We need the pivot pin on which each front wheel of a garden cart steers, 40° to either side. Two go on every cart, so 200,000 a year.

Work from z = 0 at the top face of the cross plate, on the pin's axis.
- Above: the leg of the front hoop, a steel tube of 25 mm outside and 21 mm bore, ends at z = 4. The pin hangs from it and must not turn in it.
- Below, in this order: the cross plate (3 mm, hole 16.5), a thrust washer (3 mm, bore 17), the steering arm (4 mm, hole 16.5) and the knuckle (32 mm high, bore 16). Arm and knuckle are one welded piece and must turn freely, with a little under 1 mm of end play that tightening can't take away.
- An M12 washer and lock nut close the stack.

The wheel pushes up with 715 N, 90 mm to the side of the axis. The joint is greased but sees mud and rain.

Bending decides the diameter: 715 N × 90 mm is 64 Nm. A 15.875 mm shank fits the 16 mm bore and has 393 mm³, so it sees 164 MPa under the collar. That is below the 235 MPa at which even plain mild steel yields.

The shank is 42.8 mm long for a stack of 42 mm, which leaves 0.8 mm of play. The M12 end is thinner than the shank, so the nut draws its washer against the shank's shoulder and never pinches the knuckle.

On top, a 20.8 mm spigot, 8 mm long, centres the pin in the tube. The 4 mm collar is 29 mm across and stands 2 mm proud of the tube all round, as a ledge for the weld. It also takes the wheel's upward push.

The stepped shape suits cold heading, in C10C, which welds without preheat. The pin is powder coated after welding, with its shank and thread masked.

The part in FreeCAD (millimetres):

```python
"""Kingpin."""

import FreeCAD as App
import Part
from FreeCAD import Vector

TYRE_D = 254
AXLE_Z = TYRE_D / 2
KINGPIN_PLAY = 0.8
FLAT = 3
PLATE = 4
TUBE_D = 25
TUBE_WALL = 2
AXLE_D = 15.875  # 5/8 in shank, in the knuckle's 16 mm bore
BLOCK_H = 32
ARM_Z = AXLE_Z + BLOCK_H / 2
CROSS_PLATE_Z = ARM_Z + PLATE + 3  # on an M16 thrust washer
COLLAR_LAND, COLLAR_H, SPIGOT_H, SPIGOT_PLAY = 2, 4, 8, 0.2
THREAD_D, THREAD_PITCH, THREAD_L = 12, 1.75, 20
KINGPIN_Z = CROSS_PLATE_Z + FLAT
KINGPIN_L = KINGPIN_Z - (AXLE_Z - BLOCK_H / 2) + KINGPIN_PLAY


def pin_profile(tube_d, length, thread_d=THREAD_D):
    """Half a pivot pin, from its collar's underside: spigot for the tube, collar, shank, M12 end."""
    spigot, collar, shank = (tube_d - SPIGOT_PLAY) / 2 - TUBE_WALL, tube_d / 2 + COLLAR_LAND, AXLE_D / 2
    neck, top, tip = (THREAD_D - 0.65 * THREAD_PITCH) / 2, COLLAR_H + SPIGOT_H, -length - THREAD_L
    end = [(neck, -length - THREAD_PITCH), (thread_d / 2, -length - THREAD_PITCH)] if thread_d > 2 * neck else []
    return [(0, top), (spigot - 1, top), (spigot, top - 1), (spigot, COLLAR_H), (collar, COLLAR_H), (collar, 0), (shank, 0), (shank, -length), (neck, -length),
            *end, (thread_d / 2, tip + thread_d / 2 - neck + 0.5), (neck - 0.5, tip), (0, tip)]


profile = [Vector(x, 0, z) for x, z in pin_profile(TUBE_D, KINGPIN_L)]

face = Part.Face(Part.makePolygon(profile + profile[:1]))
result = face.revolve(Vector(0, 0, 0), Vector(0, 0, 1), 360)
Part.show(result)
```
